Deck of the removable cover on a small transport vehicle, 150 a year. Datum: its centre, y toward the rear.

The side wall below it is 500 x 840 mm outside with R80 corners. A load plate of 484 x 524 mm lies flush in the middle, carried by the frame, and must lift out freely. Stiffeners run under the deck along y = ±267.

Controls, all held from below: 22 mm devices in standard 22.3 mm holes at (-152, -368), (168, 368), (152, -368), (-152, 368) and (0, -360); an M16 antenna at (-138, 300); a snap-in switch, cut-out 50 x 24, at (158, 297); a screen, cut-out 120 x 94, at (0, 338). The first two are emergency stops and get struck with 100 N. The cover is taken off by hand.

The load goes to the frame, so this sheet carries only controls and hands, and 1.5 mm DC01 will do. I check it at an emergency stop, 51 mm from the wall and 101 mm from the stiffener: 100 N make 3.4 N m, and over a strip 150 mm wide, less the hole, that is about 70 MPa.

The outline is the wall's, so the two can be welded round the edge and ground flush. The opening is 486 x 526 mm, 1 mm larger all round than the load plate, with corners of R3.

That leaves only 7 mm of deck along each side. On its own such a strip would wave; welded to the upright wall it stays straight.

All holes are laser cut together with the outline, so the controls sit true to each other and nothing is drilled later. The antenna's is 16.3 mm.

The model, in build123d:

```python
"""Cover top."""

from build123d import *

WIDTH = 500
LENGTH = 840
CORNER = 80
SKIN = 1.5  # sheet of the cover
GAP = 1  # round the load plate
PLATE_W = 484
PLATE_L = 524
BUTTON_X, BUTTON_Y = 152, 368
BUTTON_HOLE = 22.3  # IEC 60947-5-1 panel hole
STOP_AT = [(-BUTTON_X, -BUTTON_Y), (BUTTON_X + 16, BUTTON_Y)]
START_AT, RESET_AT, LAMP_AT = (BUTTON_X, -BUTTON_Y), (-BUTTON_X, BUTTON_Y), (0, -360)
ANTENNA_AT, ANTENNA_THREAD = (-138, 300), 16
ROCKER_AT = (158, 297)
ROCKER_CUT = (50, 24)
SCREEN_AT = (0, 338)
SCREEN_CUT = (120, 94)


def outline(inset):
    """The body's plan, so far inside the cover's face."""
    with BuildSketch(mode=Mode.PRIVATE) as plan:
        RectangleRounded(WIDTH - 2 * inset, LENGTH - 2 * inset, CORNER - inset)
    return plan.sketch


plan = outline(0)
with BuildPart() as top:
    with BuildSketch():
        add(plan)
        RectangleRounded(PLATE_W + 2 * GAP, PLATE_L + 2 * GAP, 2 + GAP, mode=Mode.SUBTRACT)
        with Locations(*STOP_AT, START_AT, RESET_AT, LAMP_AT):
            Circle(BUTTON_HOLE / 2, mode=Mode.SUBTRACT)
        with Locations(ANTENNA_AT):
            Circle(ANTENNA_THREAD / 2 + 0.15, mode=Mode.SUBTRACT)
        with Locations(ROCKER_AT):
            Rectangle(*ROCKER_CUT, mode=Mode.SUBTRACT)
        with Locations(SCREEN_AT):
            Rectangle(*SCREEN_CUT, mode=Mode.SUBTRACT)
    extrude(amount=SKIN)

result = top.part
```
